- Moving plate of a relief valve under the fixed piston of an SF6 interrupter. It vents the compression space when an arc blocks the nozzle.
- It closes 24 ports of 9 mm on a 103 mm circle, in a flat hard-anodised face.
- Refill ports in the same face reach out to 86 mm diameter and must stay open.
- It moves in a 118 mm bore, with 6 mm of lift down to a ledge whose bore is 112 mm.
- A coil spring, 110 outside and 92 inside, presses it up with 760 N.
- It must open at about 0.5 MPa and pass the ports' full flow.
- Hot, dry gas with arc products; fast impacts.
- 900 a year.

The ports add up to 24 × 63.6 = 1527 mm², so 0.5 MPa pushes with 763 N and just beats the spring. The valve therefore needs only a light, flat ring.

Its outside is 117.6 mm: the 118 mm bore guides it, and it can land on the ledge. Its bore is 91 mm. That covers the ports, which start at 94, by 1.5 mm, and leaves the refill ports free. When it lifts 6 mm, gas leaves over the inner edge through π × 91 × 6 = 1715 mm², more than the ports themselves.

At 2 mm thick it weighs about 70 g, which keeps the impacts small. The pressure over a 9 mm port bends it by only a few MPa. I cut it by laser from cold-rolled stainless 304, which is flat as bought and needs no coating that could flake. Tumbling takes off the burr and polishing gives the sealing face.

The part in OpenSCAD (millimetres):

```openscad
// Relief plate.

$fn = 192;

PISTON_PILOT_D = 118;
VALVE_T = 2;
RELIEF_PLATE_BORE = 91;

eps = 0.01;

// A flat ring that stands on z = 0.
module make_ring(inside, outside, length) {
    difference() {
        cylinder(d = outside, h = length);
        translate([0, 0, -eps])
            cylinder(d = inside, h = length + 2 * eps);
    }
}

make_ring(RELIEF_PLATE_BORE, PISTON_PILOT_D - 0.4, VALVE_T);
```
